- Job: closes the underside of a toy turret's base, holds its battery and hooks onto a vest plate.
- Datum: pan axis on the underside; x rearward, z up.
- Cover above: rim 146 x 90 (x -65 to 81), rear corners cut 23 x 21, meeting at z 6. Its bosses end at z 36, at (-55.5, ±36.6) and (47, ±36.6), with pilots for 2.6 x 8 screws.
- Vest studs: 8 mm openings at (-25, ±36.5) and (56, ±18), then 4 mm slots 10 mm rearward. Latch window 6 x 12 at (26, 0).
- Battery 29 x 52 x 15 with a 5.2 x 10.2 plug beside it, removed from below at the front. The door's M3 screw is at (-41.2, -34.4); its two hooks, 6 wide, enter at the +y end at x -47.7 and -34.7.
- Gearbox underside at z 15.5.
- Load: about 7 N m of tipping from a grab.
- Dry use; 50,000 a year.

The plate needs a battery bay, deep screw tubes and keyholes in one piece, so it is injection moulded in ABS with 2 mm walls.

- **Keyholes:** the floor is 3 mm thick round the studs and the latch window, because the grab load pulls there.
- **Bay:** 35.6 x 56.8 mm inside, with its roof starting at z 17.4. Pack and plug lie side by side, and short ribs keep the pack in place. A window in the roof passes the lead's socket.
- **Screws:** four tubes rise to z 36 and seat the heads at z 34.2, so 8 mm screws reach the cover's high bosses.
- **Door:** a 2 mm rebate takes it flush. Two windows take its hooks, and a boss holds a brass M3 insert, since this screw is undone at every charge.
- **Stiffness:** three cross ribs stand 2.8 mm above the floor. Two taller ones stop 0.3 mm under the gearbox and prop it.
- **Seam:** a tongue 0.9 mm thick and 1.2 mm high locates the cover.

The model, in CadQuery:

```python
"""Base plate."""

import math
import cadquery as cq

WALL = 2.0  # outer shells
CASE_WALL = 1.6  # over the recess round the door's screw
SKIN_DRAFT = 1.0
DRAFT = 0.6
LIP = 0.9
LIP_HEIGHT = 1.2
RIB = 1.3
CLEARANCE_HOLE = 2.9
WELL, WELL_BOSS, WELL_FLOOR = 5.6, 8.4, 1.8
BASE_OUTLINE = [(-65, -45), (58, -45), (81, -24), (81, 24), (58, 45), (-65, 45)]
BASE_SEAM = 6
LEDGE, LEDGE_DEPTH = (-57, 51), 1.5
BASE_SCREWS = [(-55.5, -36.6), (-55.5, 36.6), (47, -36.6), (47, 36.6)]
BASE_SCREW_SEAT = 36
BAY = (-59, -23.4, -28.4, 28.4)  # battery bay
BAY_TOP, DOOR_LAP, DOOR_EAR, DOOR_CUP = 17.4, 1.5, 34.4, 4.3
DOOR_X, NAIL_NOTCH = (BAY[0] + BAY[1]) / 2, -20
DOOR_HOOKS = (DOOR_X - 6.5, DOOR_X + 6.5)
HOOK_WIDTH = 6
DOOR_WELL = 6.2
KEEPER = (6.5, 0.5)
INSERT = 4
PACK = (29, 52, 15)  # two 14500 cells with their protection board
PACK_AT = (BAY[0] + PACK[0] / 2 + 0.4, BAY[2] + PACK[1] / 2 + 0.4)
LEAD_WINDOW = (-29.6, -23.6, 7.8, 19.4)  # passes the XT30 socket
KEYHOLES, KEYHOLE, KEYHOLE_SLOT, MOUNT_FLOOR = [(-25, -36.5), (-25, 36.5), (56, -18), (56, 18)], 8, 4, 3
LATCH_AT, LATCH_WINDOW = (26, 0), (6, 12)
PAN_BOX_Z = 15.5


def lean(height, draft=DRAFT):
    return abs(height) * math.tan(math.radians(draft))


def peg(at, d, z0, z1):
    """A short round without draft."""
    return cq.Workplane("XY", origin=(at[0], at[1], z0)).circle(d / 2).extrude(z1 - z0)


def post(at, d, tip, root, draft=DRAFT):
    """A drafted boss, or the hole that a core pin leaves."""
    cone = cq.Solid.makeCone(
        d / 2,
        d / 2 + lean(root - tip, draft),
        abs(root - tip),
        cq.Vector(at[0], at[1], tip),
        cq.Vector(0, 0, 1 if root > tip else -1),
    )
    return cq.Workplane(obj=cone)


def block(x0, x1, y0, y1, tip, root, grow=0.0, draft=DRAFT):
    """A drafted box, with its nominal size at the tip."""
    size = 2 * (grow + lean(root - tip, draft))
    solid = (
        cq.Workplane("XY")
        .center((x0 + x1) / 2, (y0 + y1) / 2)
        .rect(x1 - x0 + size, y1 - y0 + size)
        .extrude(abs(root - tip), taper=draft)
    )
    if tip < root:
        solid = solid.mirror("XY")
    return solid.translate((0, 0, root))


def slab(x0, x1, y0, y1, z0, z1):
    """A low box without draft."""
    return cq.Workplane("XY").box(x1 - x0, y1 - y0, z1 - z0, centered=False).translate((x0, y0, z0))


def pad(outline, z0, z1):
    """A low polygon without draft."""
    return cq.Workplane("XY", origin=(0, 0, z0)).polyline(outline).close().extrude(z1 - z0)


def rounded(points, length, width, radius, z0, z1):
    """Low boxes with rounded corners."""
    return (
        cq.Workplane("XY", origin=(0, 0, z0))
        .pushPoints(points)
        .rect(length, width)
        .extrude(z1 - z0)
        .edges("|Z")
        .fillet(radius)
    )


def base_profile(inset):
    return cq.Workplane("XY").polyline(BASE_OUTLINE).close().offset2D(-inset, "intersection")


def door_outline(grow):
    x0, x1, y, ear = BAY[0] - DOOR_LAP - grow, BAY[1] + DOOR_LAP + grow, BAY[3] + DOOR_LAP + grow, 5.2 + grow
    return [
        (x1, y),
        (x0, y),
        (x0, -y),
        (DOOR_X - ear, -y),
        (DOOR_X - ear, -DOOR_EAR - ear),
        (DOOR_X + ear, -DOOR_EAR - ear),
        (DOOR_X + ear, -y),
        (x1, -y),
    ]


PLATE_RIBS = (-10, 13.4, 38)
DOOR_SCREW_AT = (DOOR_X, -DOOR_EAR)
INSERT_FACE = DOOR_CUP + KEEPER[1]
HOOK_LIP = BAY[3] + WALL + 0.4  # from here on the floor carries the door's hooks

roof, pack_end = BAY_TOP + WALL, PACK_AT[1] + PACK[1] / 2 + 0.4

plate = (
    cq.Workplane("XY")
    .polyline(BASE_OUTLINE)
    .close()
    .extrude(BASE_SEAM, taper=SKIN_DRAFT)
    .mirror("XY")
    .translate((0, 0, BASE_SEAM))
)
hollow = (
    base_profile(WALL)
    .extrude(BASE_SEAM - WALL, taper=SKIN_DRAFT)
    .mirror("XY")
    .translate((0, 0, BASE_SEAM))
)
tongue = (
    base_profile(WALL - LIP)
    .extrude(LIP_HEIGHT)
    .cut(base_profile(WALL).extrude(LIP_HEIGHT))
    .translate((0, 0, BASE_SEAM))
)
plate = plate.cut(hollow).union(tongue)

# ledge along each long side, between the corner blocks
ledge = slab(*LEDGE, BASE_OUTLINE[4][1] - LIP, 50, BASE_SEAM - LEDGE_DEPTH, BASE_SEAM)
plate = plate.cut(ledge).cut(ledge.mirror("XZ"))

# the vest mount's keyholes and latch window, each in a thicker floor
plate = plate.union(
    rounded([(x + KEYHOLE / 2, y) for x, y in KEYHOLES], 2 * KEYHOLE + 5, KEYHOLE + 6, 2, WALL, MOUNT_FLOOR)
).union(rounded([LATCH_AT], LATCH_WINDOW[0] + 5, LATCH_WINDOW[1] + 5, 2, WALL, MOUNT_FLOOR))

# battery bay with the door's rebate, the boss of its insert and the windows for its hooks
plate = (
    plate.union(pad(door_outline(WALL + 0.1), WALL, 2 * WALL))
    .union(block(*BAY, roof, WALL, WALL))
    .union(peg(DOOR_SCREW_AT, DOOR_WELL + 6.2, WALL, INSERT_FACE + CASE_WALL))
    .union(post(DOOR_SCREW_AT, 2 * INSERT, INSERT_FACE + 8.5, INSERT_FACE))
    .cut(block(*BAY, BAY_TOP, 0))
)
rib_x = BAY[0] + PACK[0] + 0.8
for span in ((BAY[2] - 1, -20), (20, BAY[3] + 1)):
    plate = plate.union(block(rib_x, rib_x + RIB, *span, 2 * WALL + 0.6, BAY_TOP + 0.5))
plate = (
    plate.union(block(PACK_AT[0], PACK_AT[0] + RIB, pack_end, BAY[3] + 1, 2 * WALL + 0.6, BAY_TOP + 0.5))
    .cut(peg(DOOR_SCREW_AT, DOOR_WELL + 3, 0, INSERT_FACE))
    .cut(peg(DOOR_SCREW_AT, INSERT, INSERT_FACE, INSERT_FACE + 7))
    .cut(pad(door_outline(0.2), 0, WALL))
)
# for each hook: a way through the bay's wall from below, and the room over the floor from above
for x in DOOR_HOOKS:
    span = (x - HOOK_WIDTH / 2 - 0.3, x + HOOK_WIDTH / 2 + 0.3)
    plate = plate.cut(slab(*span, BAY[3] - 1, HOOK_LIP, 0, 2 * WALL + 0.4))
    plate = plate.cut(slab(*span, HOOK_LIP, HOOK_LIP + 2.4, WALL, 2 * WALL + 0.4))
plate = plate.cut(slab(BAY[0] - DOOR_LAP - 0.8, BAY[0], NAIL_NOTCH - 5, NAIL_NOTCH + 5, 0, WALL))
plate = plate.cut(slab(*LEAD_WINDOW, BAY_TOP, roof))

# screw wells, stiffening ribs, and two props under the pan gearbox
for at in BASE_SCREWS:
    plate = plate.union(post(at, WELL_BOSS, BASE_SCREW_SEAT, WALL / 2))
for x in PLATE_RIBS:
    plate = plate.union(slab(x, x + RIB, -43.5, 43.5, WALL, WALL + 2.8))
for x in PLATE_RIBS[:2]:
    plate = plate.union(block(x, x + RIB, -8, 12, PAN_BOX_Z - 0.3, WALL))
for at in BASE_SCREWS:
    plate = plate.cut(post(at, WELL, BASE_SCREW_SEAT - WELL_FLOOR, 0))
    plate = plate.cut(peg(at, CLEARANCE_HOLE, BASE_SCREW_SEAT - WELL_FLOOR, BASE_SCREW_SEAT))

keyhole_slots = (
    cq.Workplane("XY")
    .pushPoints([(x + 0.75 * KEYHOLE, y) for x, y in KEYHOLES])
    .slot2D(1.5 * KEYHOLE, KEYHOLE_SLOT)
    .extrude(MOUNT_FLOOR)
)
plate = (
    plate.cut(rounded(KEYHOLES, KEYHOLE, KEYHOLE, 1, 0, MOUNT_FLOOR))
    .cut(keyhole_slots)
    .cut(rounded([LATCH_AT], *LATCH_WINDOW, 1, 0, MOUNT_FLOOR))
)

result = plate
```
